- One bar of a slatted welding table; 42 in a cell, 1,680 a year.
- It lies across three steel rails, 50.8 mm wide, at −333, 0 and +333 mm from its middle. Each rail has an M8 thread on its centre line, in a 7.9 mm wall.
- Neighbouring bars follow at a 103 mm pitch. Spatter must fall through between them.
- Frames up to 800 mm wide lie on top, and slide on and off.
- Load: 5 kN shared by three bars, at worst near an end.
- Up to 350 A of welding current returns from the work through the bar to the rails.
- Operators handle it, and change it when it is worn.

Bright flat bar of 88.9 × 19.05 mm needs only sawing to 912 mm, drilling and chamfering, which suits 1,680 a year. At a 103 mm pitch it leaves 14 mm gaps for spatter.

The worst load is a third of 5 kN at the tip, 123 mm beyond the outer rail: 1,667 × 0.123 = 205 N·m. Through the screw hole the section modulus is about 4,560 mm³, so the stress is 45 MPa, far below the steel's 235.

The M8 heads sit in 11 mm deep counterbores, 3 mm under the surface, where sliding frames can't catch them. That leaves 8 mm under the head, and an M8 × 16 screw then fills the rail's wall.

The bar stays uncoated, because paint would block the return current. Its long and end edges are chamfered by 0.4 mm for the hands that load the table. So are the four upright edges at the sawn corners and the rims of the three screw holes, at the counterbores and on the underside: left sharp, they could cut those hands or the ones that change the bar.

CAD program (CadQuery, mm):

```python
"""Slat."""

import cadquery as cq

CLEARANCE = {2.5: 2.9, 3: 3.4, 4: 4.5, 5: 5.5, 6: 6.6, 8: 9, 10: 11, 12: 13.5, 16: 18}
COUNTERBORE = {2.5: 5, 4: 8, 5: 10, 6: 11, 8: 15, 10: 18, 16: 32}

SLAT_L = 912
SLAT_W = 88.9
SLAT_T = 19.05
EDGE_BREAK = 0.4  # on all outer edges, and on the holes' rims at the top and bottom faces
RAIL_X = 333
SLAT_HOLES = [(x, 0) for x in (-RAIL_X, 0, RAIL_X)]

slat = (
    cq.Workplane("XY")
    .box(SLAT_L, SLAT_W, SLAT_T)
    .edges()
    .chamfer(EDGE_BREAK)
    .faces(">Z")
    .workplane(origin=(0, 0, 0))
    .pushPoints(SLAT_HOLES)
    .cboreHole(CLEARANCE[8], COUNTERBORE[8], 11)
    .faces("<Z or >Z")
    .edges("%CIRCLE")
    .chamfer(EDGE_BREAK)  # on the underside, and at the counterbores
)

result = slat
```
